- The inner half of a walking toy's left foot. It must keep the whole robot, 245 g, upright while the other foot is in the air.
- Datum: x outward from the robot's middle plane, y rearward, z up from the floor. The centre of mass lies near x 0.
- Outer half: meets it at x 30.5 and stands on its edge at x 53.6. It has screw bosses for 2.3 mm screws at (y -13, z 12) and (9, 12), and a 2.1 socket at (-27, 3.3).
- Ankle: a square neck of 14 with its middle at x 29.6, y -2, passing z 27. Below it is a flange of 19, top at z 25.45.
- The right foot mirrors this one. Its flank is at x -15.2, and it circles this foot at a radius of 11 in the y-z plane, always level.
- Loads: 67 N pull, drops from 0.9 m.
- Screws may not show from outside. 200,000 a year.

The centre of mass lies some 15 mm inside the foot's flank, so the foot has to reach under the body. Three prongs do that and end at x -12.5, 2.7 mm short of the other foot. They are 6 mm thick, 8.2 mm wide at the flank and 5.6 mm at the tip. The other foot's prongs circle them at 11 mm. To touch, two prongs would have to come within 6.77 mm fore and aft and 6.26 mm in height, so 11 - √(6.77² + 6.26²) = 1.8 mm stays free.

The tips carry 2.4 x 53.6 / 66 = 2 N together, which ABS hardly feels. The sole is arched by 0.45 mm, so the foot stands on its tips and the outer edge and can't rock on its middle.

Their thickness comes from the 67 N pull, if it comes across a tip. At 2.75 mm it would put 67 x 27.7 / (8.2 x 2.75² / 6) = 180 MPa into the root, and ABS breaks in bending at about 65. At 6 mm, less a groove along the underside, the root has a section modulus of 39 mm³ and bears 67 x 27.7 / 39 = 48 MPa. The groove is 2 mm wide and 3.3 mm deep at the root and keeps the walls near 3 mm, since a solid bar of 6 mm would sink and take about a minute to cool. It is open at the tip, so it needs no slide in the mould.

The 1.5 mm flank alone can't hold such a root, so two ribs behind each prong run on to the seam. They tie it to the sole and to the roof of toe or heel, and the middle one to the front screw's tube. The middle pair, with the sole under it, has 55 mm³ and bears 67 x 29.2 / 55 = 36 MPa. The front prong lies at y -34.5, where the toe is high enough to cover it at the seam.

The rest is a shell with 1.5 mm walls and a sole of at least 1.2 mm. Its top closes round the ankle's neck and traps the flange, so the ankle needs no screw of its own. Two screws are sunk in wells from the inner side, and a pin locates the toe. A lip of 0.6 mm along the upper seam keeps the halves flush.

CAD program (build123d, mm):

```python
"""Left foot inner."""

import math
from bisect import bisect
from functools import cache
from itertools import accumulate
from build123d import *

WALL = 1.5
SEAM = 0.05  # each rim stands back from its parting; the halves meet on their bosses
LIP, LIP_PLAY = 0.6, 0.06  # the inner half of one rim stands out, into a rebate of the other
PAST = 1.0  # a half body runs this far past its parting
DRAFT, PIN_DRAFT = 1.5, 0.6
FAR = 260
INNER, OUTER = -1, 1  # halves of a left limb
FLAT = [(-FAR, 0), (FAR, 0)]
SCREW = {2.3: (1.8, 2.5, 4.8, 4.8), 2.0: (1.6, 2.2, 4.2, 4.2), 1.7: (1.3, 1.9, 3.6, 3.8)}
SPIGOT, SEAT = 0.5, 1.8  # a boss enters the well's tube by SPIGOT; the head bears at SEAT from the parting
DOWEL_D, DOWEL_LENGTH, DOWEL_BOSS = 2.0, 1.8, 4.2
LEG_PARTING = [(-53, 34), (147, 23)]
SEAT_PLAY = 0.025
ANKLE_Y = -2
ANKLE_Z = 27
ANKLE_NECK = 14
FOOT_X = 30.5
FOOT_PARTING = [(-FAR, FOOT_X), (FAR, FOOT_X)]
INSTEP = [(-3, -29, 21.5, 15.2, 48.6, 2.8), (12, -26.2, 20.5, 15.2, 47.6, 2.8), (19, -22.6, 18.4, 15.3, 46.6, 2.8), (ANKLE_Z, -17.4, 15.4, 15.5, 45.4, 2.8)]
INSTEP_BANDS, INSTEP_PLATE = [(16.6, 18.2), (23.6, 24.8)], [(-17, 5, 2), (12.5, 5, 2), (9.4, 22.2, 2), (-12, 22.2, 2)]  # the plate lies on the outer side
TOE = [(y, -4 - top, top, inner, outer, (2.2, 1.85)) for y, top, inner, outer in  # along y: top, inner side, outer side
       [(-43, 2.4, 22, 42), (-40, 5.8, 18, 47.5), (-35, 10, 14.4, 55), (-29, 13.2, 13.2, 58.8), (-23, 15.2, 12.8, 59), (-16, 15.8, 12.8, 55.5),
        (-8, 15, 12.8, 46)]]
HEEL, HEEL_X = [(14.5, -5, 0), (28, -5, 0), (28, 8, 3), (16, 11, 3)], (15.8, 54)
PRONGS, PRONG_TIP_X, PRONG_WIDTHS, RIM_TOP = (-34.5, -8.5, 21), -12.5, (9.9, 5.6), 3.2  # widths just past the seam and at the tip
PRONG_TOP = 6.45  # at the seam. 6 thick, a prong bears 67 N across its tip, and the two feet's prongs pass each other at 1.8
PRONG_GROOVE = (14.5, 2, 3.6)  # along the underside, out to the tip: x of its start, width, top
PRONG_RIBS, PRONG_RIB = [(-36, 13), (-32, 13), (-11.3, 9.6), (-5.9, 9.6), (18.2, 9.6), (23.8, 9.6)], 1.2  # y and top of each, and thickness at the seam
TOE_GROOVE = (0.8, 0.4, -40.4, -25.4)  # along the seam: half width, depth, from, to
TOE_PLAN = {OUTER: [(FOOT_X - 2, -42.05), (43, -41.5, 22), (57.6, -30, 11), (54.5, -16, 8), (43, -10.5), (FOOT_X - 2, -10)],
            INNER: [(FOOT_X + 2, -42.05), (15.5, -41.4, 3), (15.4, -10.5), (FOOT_X + 2, -10)]}
TOE_ROOM = [(FOOT_X, -39, 30), (46, -37, 8), (53.5, -27, 6), (50, -17, 5), (42, -12.5), (17.5, -12), (17.6, -35.5, 4)]
SOLE_ARCH, SOLE_EDGE_X = 0.45, 53.6  # it stands on its prong tips and on the outer edges of toe and heel
FOOT_SCREWS, TOE_DOWEL = [(-13, 12), (9, 12)], (-27, 3.3)


def tan(degrees):
    return math.tan(math.radians(degrees))


def spot(axes, *values):
    return Vector(*(values[axes.index(k)] for k in "XYZ"))


def on(line, along):
    """Where a parting line lies at that place."""
    k = min(max(bisect([a for a, _ in line], along), 1), len(line) - 1)
    (a0, b0), (a1, b1) = line[k - 1], line[k]
    return b0 + (b1 - b0) * (along - a0) / (a1 - a0)


def span(u0, u1, v0, v1, radius=0):
    return [(u0, v0, radius), (u1, v0, radius), (u1, v1, radius), (u0, v1, radius)]


def rect(u, v, width, height, radius=0):
    return span(u - width / 2, u + width / 2, v - height / 2, v + height / 2, radius)


def outline(axes, corners, level, grow=0):
    """A closed wire through corners (u, v, radius), moved outward by grow."""
    points = [complex(*c[:2]) for c in corners]
    ways = [(b - a) / abs(b - a) for a, b in zip(points, points[1:] + points[:1])]
    turn = math.copysign(1, sum((a.conjugate() * b).imag for a, b in zip(points, points[1:] + points[:1])))
    at, bends = lambda p: spot(axes, p.real, p.imag, level), []
    for k, corner in enumerate(corners):
        come, go = ways[k - 1], ways[k]
        angle = math.atan2((go / come).imag, (go / come).real)
        tip = points[k] - 1j * turn * grow * (come + go) / (1 + math.cos(angle))
        radius = max(corner[2] + grow * turn * math.copysign(1, angle), 0.1) if corner[2:] and corner[2] else 0
        reach = radius * math.tan(abs(angle) / 2)
        bends.append((tip - come * reach, radius and tip + (go - come) / abs(go - come) * radius * (1 / math.cos(angle / 2) - 1), tip + go * reach, radius))
    edges = []
    for (first, middle, last, radius), following in zip(bends, bends[1:] + bends[:1]):
        if radius:
            edges.append(Edge.make_three_point_arc(at(first), at(middle), at(last)))
        edges.append(Edge.make_line(at(last), at(following[0])))
    return Wire(edges)


def eased(solid, axes, level, radius):
    """The solid with the edges of its face at that level rounded."""
    way = spot(axes, 0, 0, 1)
    return solid.fillet(radius, [e for e in solid.edges() if all(abs(e.position_at(t).dot(way) - level) < 1e-4 for t in (0, 0.5, 1))]) if radius else solid


def pad(axes, corners, start, end, draft=DRAFT, grow=0, edge=0, true_at=None):
    """An outline drawn from start to end, narrowing by the draft. It has its size at start, or at true_at."""
    if not draft:
        return eased(Solid.extrude(Face(outline(axes, corners, start, grow)), spot(axes, 0, 0, end - start)), axes, end, edge)
    slope = math.copysign(1, end - start) * tan(draft)
    wires = [outline(axes, corners, w, grow - slope * (w - (start if true_at is None else true_at))) for w in (start, end)]
    return eased(Solid.make_loft(wires, ruled=True), axes, end, edge)


def turned(axes, u, v, profile):
    """A profile of (radius, level, corner radius) revolved about the third axis through u, v."""
    face = Face(outline(axes[0] + axes[2] + axes[1], [(u + r, *rest) for r, *rest in profile], v))
    return Solid.revolve(face.rotate(axis := Axis(spot(axes, u, v, 0), spot(axes, 0, 0, 1)), 37), 360, axis)


def post(axes, u, v, d, start, end, draft=PIN_DRAFT, edge=0):
    """A round post of diameter d at start, narrowing by the draft."""
    return turned(axes, u, v, [(0, start), (d / 2, start), (d / 2 - abs(end - start) * tan(draft), end, edge), (0, end)])


def beyond(axes, side, parting=FLAT, seam=SEAM):
    """All that lies on the other side of a half shell's rim."""
    rim = [(a, b + side * seam) for a, b in parting]
    return pad(axes[0] + axes[2] + axes[1], [*rim, (rim[-1][0], -side * FAR), (rim[0][0], -side * FAR)], -FAR, FAR, draft=0)


def rim(axes, side, lipped, bodies, parting=FLAT, gaps=(), wall=WALL):
    """What a half shell gives up at its rim. The half on side lipped keeps a lip there, and the other has the rebate; neither runs through the gaps."""
    play = LIP_PLAY * (side == lipped)
    band = beyond(axes, -lipped, parting, LIP + 2 * (LIP_PLAY - play)) - [pad(axes, gap, -FAR, FAR, 0, 3 * play) for gap in gaps]
    with BuildPart() as given_up:
        add(beyond(axes, side, parting))
        for body in bodies(-lipped, wall / 2 + play):
            add(body & band, mode=Mode.SUBTRACT if side == lipped else Mode.ADD)
    return given_up.part


def section(axes, x, y0, y1, base, top, n, slope, tilt):
    """Half a superellipse at x, y0 to y1 wide at base. Its sides lean in by slope, and its plane by tilt."""
    y, half, high = (y0 + y1) / 2, (y1 - y0) / 2, top - base
    lean = min(slope * abs(high), 0.6 * half)
    turns = [k * math.pi / 400 for k in range(401)]
    rise = [abs(math.sin(t)) ** (2 / n) if 0 < k < 400 else 0 for k, t in enumerate(turns)]
    fine = [complex((half - lean * r) * math.copysign(abs(math.cos(t)) ** (2 / n), math.cos(t)), abs(high) * r) for t, r in zip(turns, rise)]
    run = [0, *accumulate(abs(b - a) for a, b in zip(fine, fine[1:]))]
    spots = [(bisect(run, s := run[-1] * k / 16) - 1, s) for k in range(1, 16)]
    points = [fine[0], *(fine[i] + (fine[i + 1] - fine[i]) * ((s - run[i]) / (run[i + 1] - run[i])) for i, s in spots), fine[-1]]
    way = lambda p: spot(axes, -tilt * p.imag, p.real, math.copysign(1, high) * p.imag)
    points = [spot(axes, x, y, base) + way(p) for p in points]
    ends = [way(complex(-lean, k * abs(high))).normalized() * (run[-1] / 16) for k in (1, -1)]
    return Wire([Edge.make_spline(points, ends, parameters=list(range(17)), scale=False), Edge.make_line(points[-1], points[0])])


def even(rows):
    """Rows at even steps, on curves that pass through the given ones and never overshoot them."""
    steps = [math.hypot(b[0] - a[0], max(abs(v - u) for u, v in zip(a[1:4], b[1:4]))) for a, b in zip(rows, rows[1:])]
    rates = [[(v - u) / h for u, v in zip(a, b)] for a, b, h in zip(rows, rows[1:], steps)]
    slopes = [rates[0], *([2 * p * q / (p + q) if p * q > 0 else 0 for p, q in zip(a, b)] for a, b in zip(rates, rates[1:])), rates[-1]]
    out, count = [], min(max(round(sum(steps) / 2), 16), 30)
    for i in range(count):
        s, k = i * sum(steps) / (count - 1), 0
        while k < len(steps) - 1 and s > steps[k]:
            s, k = s - steps[k], k + 1
        t, h = s / steps[k], steps[k]
        out.append([(1 + 2 * t) * (1 - t) ** 2 * a + t * (1 - t) ** 2 * h * p + t * t * (3 - 2 * t) * b + t * t * (t - 1) * h * q
                    for a, b, p, q in zip(rows[k], rows[k + 1], slopes[k], slopes[k + 1])])
    return out


def form(axes, rows, side, wall=0, start=None, end=None, parting=FLAT):
    """One half of a sculpted body, lofted through rows (along, from, to, low, high, fullness), wall inside its skin.
    start and end round that end off by (depth, radius across, radius in height); a radius of None takes all there is."""
    rows = [(r[0], r[1], r[2], r[3 + (side > 0)], r[5][side > 0] if isinstance(r[5], tuple) else r[5]) for r in rows]
    near = lambda table, k: (table[max(k - 1, 0)], table[min(k + 1, len(table) - 1)])
    step = lambda k, i: wall * math.hypot(1, (near(rows, k)[1][i] - near(rows, k)[0][i]) / (near(rows, k)[1][0] - near(rows, k)[0][0]))
    rows = [(r[0], r[1] + step(k, 1), r[2] - step(k, 2), r[3] - side * step(k, 3), r[4]) for k, r in enumerate(rows)]
    for way, how in ((1, start), (-1, end)):
        (x, y0, y1, top, n), *rest = rows[::way]
        x, closing = x + way * wall, []
        if how:
            depth, across, high = (None if v is None else max(v - wall, 0.6) for v in how)
            for f in (0.12, 0.2, 0.3, 0.4, 0.5, 0.6, 0.7, 0.8, 0.87, 0.93, 0.97, 0.99, 1):
                at, less = x + way * depth * (1 - math.sqrt(1 - f * f)), (across or (y1 - y0) / 2) * (1 - f)
                closing.append((at, y0 + less, y1 - less, top - side * high * (1 - f) if high else on(parting, at) + f * (top - on(parting, x + way * depth)),
                                n))
        rows = ((closing or [(x, y0, y1, top, n)]) + rest)[::way]
    rows, wires = even(rows), []
    for k, (x, y0, y1, top, n) in enumerate(rows):
        a, b = near(rows, k)
        steep = min(math.hypot(1, max(abs(b[1] - a[1]), abs(b[2] - a[2])) / (b[0] - a[0])), 4)
        tilt = tan(1) * (2 * (x - rows[0][0]) / (rows[-1][0] - rows[0][0]) - 1)
        wires.append(section(axes, x, y0, y1, on(parting, x) - side * PAST, top, n, tan(DRAFT) * steep, tilt))
    return Solid.make_loft(wires)


def shell(skin, room):
    """A half shell: its outer body less the room inside it and beyond its rim."""
    with BuildPart() as piece:
        add(skin)
        add(room, mode=Mode.SUBTRACT)
    return piece.part


def screw_boss(axes, u, v, parting, side, depth, d=2.3, proud=SPIGOT):
    """A boss that takes a tapping screw, with its pilot hole cored down to depth."""
    pilot, _, _, boss = SCREW[d]
    root = [(0, depth), (0, 30), (boss / 2 + 30 * tan(PIN_DRAFT), 30), (boss / 2, 0.3 - proud), (boss / 2 - 0.3, -proud), (pilot / 2 + 0.3, -proud),
            (pilot / 2 + 0.03, 0.3 - proud), (pilot / 2 + 0.03 - (depth + proud) * tan(PIN_DRAFT), depth)]
    return turned(axes, u, v, [(r, parting + side * w) for r, w in root])


def screw_tube(axes, u, v, parting, side, d=2.3, clear=0):
    """The tube round a screw's well. Its end takes the boss's spigot, or stands clear of the parting."""
    _, hole, well, boss = SCREW[d]
    mouth = [(well / 2 + 1.1, clear), (hole / 2, clear)] if clear else [(well / 2 + 1.1, 0), (boss / 2 + 0.1, 0), (boss / 2 + 0.07, SPIGOT), (hole / 2, SPIGOT)]
    return turned(axes, u, v, [(r, parting + side * w) for r, w in [(0, SEAT), (0, 30), (well / 2 + 1.1 + 30 * tan(PIN_DRAFT), 30), *mouth, (hole / 2, SEAT)]])


def screw_well(axes, u, v, parting, side, d=2.3, reach=30):
    return post(axes, u, v, SCREW[d][2], parting + side * SEAT, parting + side * reach, -PIN_DRAFT)


def dowel(axes, u, v, parting, side):
    """A pin that stands out of one half."""
    return post(axes, u, v, DOWEL_D, parting + side * 0.5, parting - side * DOWEL_LENGTH, 1, edge=0.4)


def dowel_boss(axes, u, v, parting, side, hole=0):
    """The boss under a pin, or, with a hole of that depth, its socket."""
    bore = [(DOWEL_D / 2 + 0.3, 0), (DOWEL_D / 2 + 0.05, 0.25), (DOWEL_D / 2 + 0.05, hole), (0, hole)] if hole else [(0, 0)]
    return turned(axes, u, v, [(r, parting + side * w) for r, w in [(0, 30), (DOWEL_BOSS / 2 + 30 * tan(PIN_DRAFT), 30), (DOWEL_BOSS / 2, 0), *bore]])


@cache
def instep(side, wall=0):
    return form("ZYX", INSTEP, side, wall, None, (1.6, 1.6, 1.6), FOOT_PARTING)


def toe(side, wall=0):
    return form("YZX", TOE[bool(wall):], side, wall, None, None, FOOT_PARTING)


def rim_plate(side, plan, top=RIM_TOP):
    """A flat part of the sole, whose top falls away from the seam by its draft."""
    return pad("XYZ", plan, -1, top, 0, edge=1.1).rotate(Axis((FOOT_X, 0, RIM_TOP), (0, 1, 0)), side * PIN_DRAFT)


def heel(side, wall=0):
    return pad("YZX", HEEL, FOOT_X - side * (PAST + wall), HEEL_X[side > 0] - side * wall, DRAFT, -wall, edge=2 - wall)


def under(side, height, slope):
    """All that lies under a plane that has that height at the foot's seam."""
    return pad("XZY", [(FOOT_X - side * 60, -40), *((FOOT_X + side * w, height + w * slope) for w in (-60, 60)), (FOOT_X + side * 60, -40)], -60, 60, 0)


def under_sole(side):
    arch = under(side, SOLE_ARCH, -SOLE_ARCH / abs((SOLE_EDGE_X if side == OUTER else PRONG_TIP_X) - FOOT_X))
    return arch + under(side, 0, 0) if side == OUTER else arch


def prong(y):
    """Drawn from past the seam, so that it leaves no step where it enters the foot."""
    (root, tip), x = PRONG_WIDTHS, FOOT_X + 3
    return rim_plate(INNER, [(x, y - root / 2), (x, y + root / 2), (PRONG_TIP_X, y + tip / 2, 2.6), (PRONG_TIP_X, y - tip / 2, 2.6)], PRONG_TOP)


def foot_skin(side):
    with BuildPart() as skin:
        add(toe(side))
        add(pad("XYZ", TOE_PLAN[side], -2, 20, 0, -0.5), mode=Mode.INTERSECT)
        add(rim_plate(side, TOE_PLAN[side]))
        add(instep(side))
        raised = [pad("YZX", span(-40, 40, *band), FOOT_X - side * 2, FOOT_X + side * 20, PIN_DRAFT) for band in INSTEP_BANDS]
        raised += [pad("YZX", INSTEP_PLATE, FOOT_X + 9, FOOT_X + 19, 2)] if side == OUTER else []
        add(instep(side, -0.4) & (Part() + raised))
        add(heel(side))
        if side == INNER:
            add([*(prong(y) for y in PRONGS), dowel("YZX", *TOE_DOWEL, FOOT_X, side)])
            add([screw_well("YZX", y, z, FOOT_X, side) for y, z in FOOT_SCREWS], mode=Mode.SUBTRACT)
            start, width, top = PRONG_GROOVE
            add([pad("YZX", rect(y, 0, width, 2 * top), start, PRONG_TIP_X - 1.5, -PIN_DRAFT) for y in PRONGS], mode=Mode.SUBTRACT)
        add(under_sole(side), mode=Mode.SUBTRACT)
    return skin.part


def foot_room(side):
    x = on(LEG_PARTING, ANKLE_Z)
    with BuildPart() as room:
        add(toe(side, WALL))
        add(pad("XYZ", TOE_ROOM, -2, 20, 0), mode=Mode.INTERSECT)
        add(instep(side, WALL))
        add(heel(side, WALL))
        add(under(side, SOLE_ARCH + 1.2, tan(PIN_DRAFT)), mode=Mode.SUBTRACT)
        if side == INNER:  # ribs that carry the prongs on to the seam
            add([pad("YZX", rect(y, top / 2, PRONG_RIB, top), FOOT_X + side * SEAM, FOOT_X + side * 20, -PIN_DRAFT) for y, top in PRONG_RIBS],
                mode=Mode.SUBTRACT)
        add(pad("YZX", rect(ANKLE_Y, ANKLE_Z, ANKLE_NECK + 2 * SEAT_PLAY, 5), x - side * 3, x + side * (ANKLE_NECK / 2 + 0.05), 1, true_at=x))
        gaps = [span(-10, RIM_TOP, -60, 60), span(0, INSTEP_BANDS[0][0], -60, 0), span(ANKLE_Z - 4, 40, ANKLE_Y - 10.5, ANKLE_Y + 10.5)]
        add(rim("ZYX", side, INNER, lambda *half: [instep(*half), heel(*half)], FOOT_PARTING, gaps))
        width, depth, y0, y1 = TOE_GROOVE
        add(pad("YZX", span(y0, y1, RIM_TOP, 20), FOOT_X - side * 0.5, FOOT_X + side * width, 0) - Pos(0, 0, -depth) * toe(side))
        add([screw_boss("YZX", y, z, FOOT_X, side, 13) if side == OUTER else screw_tube("YZX", y, z, FOOT_X, side) for y, z in FOOT_SCREWS], mode=Mode.SUBTRACT)
        at = ("YZX", *TOE_DOWEL, FOOT_X, side)
        add(dowel_boss(*at, 6) if side == OUTER else [dowel_boss(*at), dowel(*at)], mode=Mode.SUBTRACT)
    return room.part


@cache
def make_left_foot_inner():
    return shell(foot_skin(INNER), foot_room(INNER))


result = make_left_foot_inner()
```
